The holding brake of a robot joint grips a thin disc, and this part ties that disc to the motor shaft.
- Shaft: 30.01 across. A shoulder 36 across stops the hub's front, which is z = 0. A 4 × 4 × 8 key with round ends, so straight for 4, centred at z = 5, has its top 16.5 from the axis.
- Disc: 1.5 thick, with its front face at z = 3.45. Its hole is 42.65 square with 12 mm corner radii. It must slide 0.2 freely and go on from the rear by hand, unseen.
- Behind: a 30 × 42 ball bearing is pressed against the hub at z = 10. Only its inner ring may be touched; the outer ring starts at 38.4 across. A fixed housing of 42 bore surrounds the hub from z = 9.2.
- Around: the brake plate, from z = 0.1 to 2.9, and the armature, from z = 5.5, don't turn. Both have 48 bores.
- Torque: up to 2.9 N m, either way, dry, at speeds to 3,000 rpm. 1,000 a year.

Four flats drive the disc: they let it slide, and they need no fine teeth. They are 42.5 across, which gives 0.15 of play, and the corners are turned to 46, which clears the brake plate and the armature by 1 all round. Each flat is then 17.6 wide. At 2.9 N m the disc bears on four flat ends, 8.8 from their middles, with 2.9 / (4 × 0.0088) = 82 N each.

C45 carries that without wearing quickly. The hub is turned, the flats are milled and the keyway is broached.

The flats end at z = 6.3, and their last millimetre tapers at 30° all round, so the disc finds its way on unseen. The disc, even when slid back 0.2, stays on the straight part, which ends at 5.3.

Behind the flats a boss 36 across enters the 42 housing and presses on the bearing's inner ring, clear of the outer one. The keyway lies under a corner, where the metal is thickest: 6.2 above it, though only 1.2 in the boss. Key pressure is 2,900 / 15 / (1.5 × 4) = 32 N/mm².

The part in build123d (millimetres):

```python
"""Brake hub."""

import math
from build123d import *

SEAM, EDGE, LEAD = 0.3, 0.2, 0.5  # chamfers: at a seam, on a broken edge, as a lead-in
SLIP = 0.03
TIGHT = 0.01
REAR_BEARING = (30, 42, 7)
KEY_W = 4
HUB_FLATS, HUB_D, HUB_L, HUB_BOSS_D, HUB_BOSS_L = 42.5, 46, 10, 36, 3.7  # the disc passes over the rear bearing
HUB_LEAD, HUB_LEAD_ANGLE = 1, 30  # lead-in for the disc, all round
REAR_JOURNAL = REAR_BEARING[0] + TIGHT
FLATS_L, HUB_TAPER = HUB_L - HUB_BOSS_L, HUB_LEAD * math.tan(math.radians(HUB_LEAD_ANGLE))
HUB_SECTION = (
    [(HUB_D, 0, SEAM), (HUB_D, FLATS_L - HUB_LEAD), (HUB_D - 2 * HUB_TAPER, FLATS_L), (HUB_BOSS_D, FLATS_L), (HUB_BOSS_D, HUB_L, EDGE)],
    [(REAR_JOURNAL + SLIP, 0, LEAD), (REAR_JOURNAL + SLIP, HUB_L, EDGE)])
KEYWAY_TO = REAR_BEARING[0] / 2 + 1.8


def contours(section):
    """The outside and inside of a turned section as (radius, z), front to rear, with the chamfers cut."""
    outside, inside = section
    loop = [*outside, *reversed(inside)]
    corners = []
    for k, (d, z, *chamfered) in enumerate(loop):
        here = Vector(d / 2, z)
        beside = [Vector(n[0] / 2, n[1]) for n in (loop[k - 1], loop[(k + 1) % len(loop)])]
        ends = [here + (n - here).normalized() * chamfered[0] for n in beside] if chamfered else [here]
        corners.append([(round(p.X, 4), round(p.Y, 4)) for p in ends])
    return sum(corners[:len(outside)], []), sum(corners[len(outside):], [])[::-1]


def half(section):
    """The sketch that is revolved."""
    outside, inside = contours(section)
    with BuildSketch(Plane.XZ) as sketch:
        Polygon(*outside, *reversed(inside), align=None)
    return sketch.sketch


with BuildPart() as square:
    with BuildSketch(Plane.XY.offset(FLATS_L - HUB_LEAD)) as flats:
        Rectangle(HUB_FLATS, HUB_FLATS, rotation=45)
    extrude(amount=HUB_LEAD - FLATS_L)
    extrude(flats.sketch, amount=HUB_LEAD + HUB_BOSS_L, taper=HUB_LEAD_ANGLE)
with BuildPart() as hub:
    revolve(half(HUB_SECTION), Axis.Z)
    add(square.part, mode=Mode.INTERSECT)
    Box(KEYWAY_TO, KEY_W, HUB_L, align=(Align.MIN, Align.CENTER, Align.MIN), mode=Mode.SUBTRACT)

result = hub.part
```
